- Job: the upper deck of a racing quadcopter. It carries the battery and, at the nose, two cameras.
- Datum: frame centre, x right as seen from ahead of the nose, y to the tail.
- Below: four M2 posts, 4 mm thick, at (±13.7, ±50.3).
- A 1.5 mm hex key must reach screws under the deck at (±16.3, ±40.6).
- Rubber dampers at (±7.5, -64) and (±10, -30). Their necks are 6.9 mm thick and grip a 1.2 mm sheet.
- A camera bracket hangs underneath on two 1.4 mm screws at (±10.3, -72.4).
- Battery: 65 x 35 mm, 70 g, behind y = -19, on a 15 mm strap. It pulls 5.1 N at full throttle.
- Propellers of 76 mm turn about (±56.6, ±56.6), at least 5 mm below the deck.
- The maker produces circuit boards, wants no new machines and needs 3,000 a year.

The dampers fix the sheet at 1.2 mm. Glass-epoxy FR4 is stock for a board maker, who drills and routes it and rubs the edges at the waist smooth by hand, with fine wet abrasive paper, for the strap.

The plate runs 130 mm, from just ahead of the bracket's screws to just past the rear posts. Midway along the battery's room it narrows to 30 mm over a length of 16, so the strap wraps round the waist and can't slide. Three slots of 20 x 3 mm in the tail save weight and take ties for small gear.

Treated as a beam on posts 100 mm apart, the plate sees 5.1 x 100 / 4 = 128 N mm from the battery. Through the V-slots at the waist 21 mm of width remains, which gives 25 MPa. Even at that width all along, the sag would be only 1.6 mm.

Damper holes are 6.5 mm, tight on the necks so that nothing rattles. The key holes are 2.2 mm. The nose may overhang the propellers slightly, because they turn below it.

CAD program (CadQuery, mm):

```python
"""Top plate."""

from math import cos, radians, sin, sqrt
import cadquery as cq

PLATE_T = 1.2
M2_CLEAR = 2.2
WHEELBASE, SWEEP = 160, 15
ROOT_AT = 43
ROOT_PITCH = 10
MOTOR_XY = WHEELBASE / 2 / sqrt(2)
CORNERS = [(-1, -1), (1, -1), (1, 1), (-1, 1)]  # as seen from ahead: front left, front right, rear right, rear left


def on_arms(along, across=0):
    """The same place on all four arms: so far inboard of the motor axis, and so far aside toward nose or tail."""
    a = radians(SWEEP)
    x, y = MOTOR_XY - along * cos(a) - across * sin(a), MOTOR_XY - along * sin(a) + across * cos(a)
    return [(sx * x, sy * y) for sx, sy in CORNERS]


def both_sides(*places):
    return [(side * x, y) for x, y in places for side in (-1, 1)]


UPPER_POSTS, LOWER_POSTS = on_arms(ROOT_AT, ROOT_PITCH / 2), on_arms(ROOT_AT, -ROOT_PITCH / 2)
SLOT_W = 3
CHEVRON_REACH, CHEVRON_W, CHEVRON_PITCH, CHEVRON_BLEND = 5, 2.8, 10, 1.2
TOP_OUTLINE = [(13.5, -75, 2), (15, -64.5, 2), (17.8, -62.5, 2), (23.4, -37, 3), (17.6, -28, 3), (17.6, 2, 5),
               (15, 7, 3), (15, 25, 3), (22.6, 36.5, 3), (17, 55.5, 3)]
TAIL_SLOT_Y, TAIL_SLOT_L, TAIL_SLOT_PITCH, TAIL_SLOTS = 41.7, 20, 10, 3
TOP_CHEVRON_Y, TOP_CHEVRONS = 4.8, 2
ARROW_OUTLINE = [(0, 21.8, 1.2), (4.6, 26.5, 1.1)]
KEY_HOLE_D = 2.2  # passes the 1.5 mm hex key to the root screws
CAMERA_Y = -47
DAMPER_SEATS = both_sides((7.5, -17), (10, 17))
DAMPER_HOLE_D = 6.5
DAMPERS = [(x, y + CAMERA_Y) for x, y in DAMPER_SEATS]
HINGE_Y = -72.4
BRACKET_PITCH = 20.6
BRACKET_CLEAR = 1.7
BRACKET_SCREWS = both_sides((BRACKET_PITCH / 2, HINGE_Y))


def outline(half):
    """A plate that is symmetric about the y axis, from the rounded corners of its right half."""
    corners = [*half, *[(-x, y, r) for x, y, r in reversed(half) if x]]
    body = cq.Workplane("XY").polyline([(x, y) for x, y, _ in corners]).close().extrude(PLATE_T)
    for x, y, r in corners:
        body = body.edges(cq.selectors.NearestToPointSelector((x, y, PLATE_T / 2))).fillet(r)
    return body


def chevron():
    """A V-shaped slot that points to the nose, with its point on the origin."""
    left, right = [
        cq.Workplane("XY")
        .center(side * CHEVRON_REACH / 2, CHEVRON_REACH / 2)
        .slot2D(CHEVRON_REACH * sqrt(2) + CHEVRON_W, CHEVRON_W, side * 45)
        .extrude(PLATE_T)
        for side in (-1, 1)
    ]
    inner_corner = (0, CHEVRON_W / sqrt(2), PLATE_T / 2)
    return left.union(right).edges(cq.selectors.NearestToPointSelector(inner_corner)).fillet(CHEVRON_BLEND)


tail_slots = (
    cq.Workplane("XY")
    .center(0, TAIL_SLOT_Y)
    .rarray(1, TAIL_SLOT_PITCH, 1, TAIL_SLOTS)
    .slot2D(TAIL_SLOT_L, SLOT_W)
    .extrude(PLATE_T)
)

plate = outline(TOP_OUTLINE).cut(tail_slots).cut(outline(ARROW_OUTLINE))
for k in range(TOP_CHEVRONS):
    plate = plate.cut(chevron().translate((0, TOP_CHEVRON_Y + k * CHEVRON_PITCH, 0)))

for places, diameter in [
    (UPPER_POSTS, M2_CLEAR),
    (LOWER_POSTS, KEY_HOLE_D),
    (DAMPERS, DAMPER_HOLE_D),
    (BRACKET_SCREWS, BRACKET_CLEAR),
]:
    plate = plate.cut(cq.Workplane("XY").pushPoints(places).circle(diameter / 2).extrude(PLATE_T))

result = plate
```
